The lid closes a clear bench chamber under full vacuum for weeks. It is lifted by hand, gets knocked, and meets water vapour only. Heights count up from the joint's mid-plane, radii from the upright axis.

- **Bowl:** flat land at +2 mm, out to radius 132.4 mm, with an O-ring on a 255 mm circle standing 1.2 mm proud. Outside it a 20° cone falls to radius 134.0 mm at −2.5 mm, then a rim runs to 136.5 mm. The lid must centre itself.
- **Vent valve:** level G1/8 parallel stud at +26 mm, 1.4 N m; its 16 mm sealing ring seats at radius 138 mm.
- **Gauge:** upright on the axis. G1/4 parallel thread 9 mm long, then a 9.5 mm neck 2 mm long, pressing a 10 × 5 × 3 mm rubber washer by 0.6 mm with 200 N. Keep its hexagon 1 mm clear.
- **Samples:** 170 mm circle, up to +96 mm.

Yearly need: 5,000.

The lid is a polycarbonate dome, injection moulded with a 4 mm wall: clear, tough, and at 1.6 MPa in its spherical part. The top inside the 163 mm lifting ring is crowned by 15 mm, because a flat end of that thickness would see about 30 MPa.

A 4 mm skirt with a 20° cone hangs over the bowl's step with 1.8 mm of play. It leads the lid onto the seal from up to 3.2 mm aside.

The gauge port's depth follows from the shank: 8 mm of thread, 2 mm of neck and 2.4 mm of squeezed washer put the floor 12.4 mm down. That floor is 5 mm thick to carry the washer's 200 N. The mould fills through it, so machining the port removes the sprue.

The valve boss is 18 mm across, leaving 4.1 mm around its thread and a 16 mm flat for the sealing ring. It needs a side slide. Six thin ribs also stand inside the dome.

The model, in CadQuery:

```python
"""Lid."""

import math
import cadquery as cq

SHELL_R, SPHERE_Z, HALF_H = 125, 26, 141
WALL, DRAFT = 4, 1
RING_R, RING_T, RING_H = 81.5, 3, 22
CROWN_H, KNUCKLE_R = 15, 10  # crowned ends: flat ones thin enough to mould would be overstressed by the vacuum
FLANGE_R, FLANGE_H, LEAN, BLEND, EDGE = 136.5, 6, 0.2, 2, 0.7
SKIRT_H = 4
STEP_R, STEP_H, STEP_PLAY, STEP_ANGLE = 132.4, 2, 1.8, 20  # the lid lands on the seal from 2.2 aside, and cones lead it there from 3.2
RIBS, RIB_R, RIB_Z, RIB_T, RIB_H, RIB_DRAFT = 6, 101.5, 57, 2, 40, 0.6
LID_RIB_ANGLE = 7
BOSS_D, BOSS_X, BOSS_Z, BOSS_L = 18, 138, 26, 15
TOP_BOSS_D, TOP_BOSS_Z = 20, 137
SLOPE, STEP_SLOPE = math.tan(math.radians(DRAFT)), math.tan(math.radians(STEP_ANGLE))
CROWN_R = (RING_R ** 2 + CROWN_H ** 2) / (2 * CROWN_H)
CROWN_Z = SPHERE_Z + math.sqrt(SHELL_R ** 2 - RING_R ** 2) + CROWN_H
CROWN_CENTRE = CROWN_Z - CROWN_R
LID_RIM_Z = STEP_H - SKIRT_H
BOSS = cq.Plane((-BOSS_X, 0, BOSS_Z), (0, 0, 1), (1, 0, 0))
BOSS_FACE = cq.Plane((-BOSS_X, 0, BOSS_Z), (0, 0, 1), (-1, 0, 0))
G18_D = 9.728
BOSS_MOUTH = 10.2
G14_D = 13.157
G14_L = 9
HEX_GAP = 1
FACE_L = 2
TOP_MOUTH, TAP_DEPTH = 14, 10.2
FLOOR_D, FLOOR_HOLE, FLOOR_T = 11.8, 5.5, 5  # the floor bears the washer's 200 N
WASHER_T = 3
WASHER_SQUEEZE = 0.6
FLOOR_Z = TOP_BOSS_Z + HEX_GAP - G14_L - FACE_L - WASHER_T + WASHER_SQUEEZE


def mouth(inset, z):
    """Radius of the drafted mouth at height z, inset under a shell's skin."""
    return (SHELL_R - inset) / math.cos(math.radians(DRAFT)) + (SPHERE_Z - z) * SLOPE


def mouth_top(inset):
    """Where the drafted mouth runs into the sphere."""
    r, a = SHELL_R - inset, math.radians(DRAFT)
    return r * math.cos(a), SPHERE_Z + r * math.sin(a)


def knuckle(inset):
    """Where the sphere meets the crown."""
    r, crown_r, rise = SHELL_R - inset, CROWN_R - inset, SPHERE_Z - CROWN_CENTRE
    h = (crown_r ** 2 - r ** 2 - rise ** 2) / (2 * rise)
    return math.sqrt(r ** 2 - h ** 2), SPHERE_Z + h


def landing(p, q, centre_z, radius):
    """Where the line from p towards q lands on an arc centred on the axis."""
    dx, dz, h = q[0] - p[0], q[1] - p[1], p[1] - centre_z
    a, b = dx ** 2 + dz ** 2, p[0] * dx + h * dz
    t = (-b - math.sqrt(b ** 2 - a * (p[0] ** 2 + h ** 2 - radius ** 2))) / a
    return p[0] + t * dx, p[1] + t * dz


def arc_middle(p, q, centre_z):
    """Middle of the arc from p to q centred on the axis."""
    r = math.hypot(p[0], p[1] - centre_z)
    a = (math.atan2(p[1] - centre_z, p[0]) + math.atan2(q[1] - centre_z, q[0])) / 2
    return r * math.cos(a), centre_z + r * math.sin(a)


def nearest(face, point):
    """The section's corner nearest to an (x, z) point."""
    return min(face.Vertices(), key=lambda v: math.hypot(v.X - point[0], v.Z - point[1]))


def shell(joint, crown_boss, rib_angle, ports):
    """A shell; joint is the flange's face, from its rim inward, and crown_boss the half section of the crown's boss, from its top down."""
    ring_z, lean = HALF_H - RING_H, RING_H * SLOPE
    # Ribs inside the dome
    rib_l, rib_growth = SHELL_R - RIB_R, 2 * RIB_H * math.tan(math.radians(RIB_DRAFT))
    rib = (
        cq.Workplane("XY", origin=((RIB_R + SHELL_R) / 2, 0, RIB_Z))
        .rect(rib_l, RIB_T)
        .workplane(offset=RIB_H)
        .rect(rib_l + rib_growth, RIB_T + rib_growth)
        .loft(ruled=True)
        .intersect(cq.Workplane("XY", origin=(0, 0, SPHERE_Z)).sphere(SHELL_R - WALL / 2))
    )
    # Wall, flange, ring and crown boss
    flange_edge = (FLANGE_R - FLANGE_H * SLOPE, FLANGE_H - LEAN)
    fall = LEAN / (flange_edge[0] - SHELL_R)
    foot_x = (mouth(0, FLANGE_H) - SLOPE * fall * SHELL_R) / (1 - SLOPE * fall)
    flange_foot = (foot_x, FLANGE_H - fall * (foot_x - SHELL_R))
    outer_start, inner_start = mouth_top(0), mouth_top(WALL)
    outer_top, inner_top = (RING_R, HALF_H), (RING_R - RING_T, HALF_H)
    outer_foot = landing(outer_top, (RING_R + lean, ring_z), SPHERE_Z, SHELL_R)
    inner_foot = landing(inner_top, (RING_R - RING_T - lean, ring_z), CROWN_CENTRE, CROWN_R)
    top_centre, top_edge, waist, foot_edge, foot_centre = crown_boss
    boss_outside = landing(top_edge, waist, CROWN_CENTRE, CROWN_R)
    boss_inside = landing(waist, foot_edge, CROWN_CENTRE, CROWN_R - WALL)
    corner = knuckle(WALL)
    joint_z = joint[-1][1]
    outline = (
        cq.Workplane("XZ")
        .polyline([(mouth(WALL, joint_z), joint_z), *joint[-2::-1], flange_edge, flange_foot, outer_start])
        .threePointArc(arc_middle(outer_start, outer_foot, SPHERE_Z), outer_foot)
        .lineTo(*outer_top)
        .lineTo(*inner_top)
        .lineTo(*inner_foot)
        .threePointArc(arc_middle(inner_foot, boss_outside, CROWN_CENTRE), boss_outside)
        .lineTo(*top_edge)
        .lineTo(*top_centre)
        .lineTo(*foot_centre)
        .lineTo(*foot_edge)
        .lineTo(*boss_inside)
        .threePointArc(arc_middle(boss_inside, corner, CROWN_CENTRE), corner)
        .threePointArc(arc_middle(corner, inner_start, SPHERE_Z), inner_start)
        .close()
    )
    section = cq.Face.makeFromWires(outline.val())
    for point, radius in (
        (flange_foot, BLEND),
        (corner, KNUCKLE_R),
        (boss_outside, BLEND / 2),
        (boss_inside, BLEND / 2),
        (foot_edge, BLEND),
    ):
        section = section.fillet2D(radius, [nearest(section, point)])
    for point in (flange_edge, outer_foot, outer_top, inner_top, inner_foot):
        section = section.chamfer2D(EDGE, [nearest(section, point)])
    part = (
        cq.Workplane("XZ")
        .add(section.outerWire())
        .toPending()
        .revolve(360, (0, 0, 0), (0, 1, 0))
    )
    for i in range(RIBS):
        part = part.union(rib.rotate((0, 0, 0), (0, 0, 1), rib_angle + i * 360 / RIBS))
    # Valve boss with the G1/8 port
    part = (
        part.union(cq.Workplane(BOSS).circle(BOSS_D / 2).extrude(BOSS_L, taper=-DRAFT))
        .edges(cq.selectors.BoxSelector(
            (-BOSS_X + BOSS_L / 2, -BOSS_D, BOSS_Z - BOSS_D),
            (-BOSS_X + BOSS_L, BOSS_D, BOSS_Z + BOSS_D),
            boundingbox=True,
        ))
        .fillet(BLEND / 2)
    )
    if ports:
        part = (
            part.copyWorkplane(cq.Workplane(BOSS_FACE))
            .pushPoints([(0, 0)])
            .cskHole(G18_D, BOSS_MOUTH, 90, BOSS_L + WALL)
        )
    return part


ports = True

skirt_r, foot = STEP_R + STEP_PLAY, FLOOR_Z - FLOOR_T
# Gauge boss, drafted both ways from the crown
gauge_boss = [
    (0, TOP_BOSS_Z), ((TOP_BOSS_D - LEAN) / 2, TOP_BOSS_Z), (TOP_BOSS_D / 2, CROWN_Z - WALL / 2),
    (TOP_BOSS_D / 2 - LEAN, foot), (0, foot),
]
lid = shell(
    [(FLANGE_R, LID_RIM_Z), (skirt_r + SKIRT_H * STEP_SLOPE, LID_RIM_Z), (skirt_r, STEP_H), (0, STEP_H)],
    gauge_boss, LID_RIB_ANGLE, ports,
)
if ports:  # G1/4 thread, the washer's seat and the passage through the floor
    boss_top = cq.Workplane("XY", origin=(0, 0, TOP_BOSS_Z))
    lid = lid.copyWorkplane(boss_top).pushPoints([(0, 0)]).cskHole(G14_D, TOP_MOUTH, 90, TAP_DEPTH)
    lid = lid.copyWorkplane(boss_top).pushPoints([(0, 0)]).cboreHole(FLOOR_HOLE, FLOOR_D, TOP_BOSS_Z - FLOOR_Z)

result = lid
```
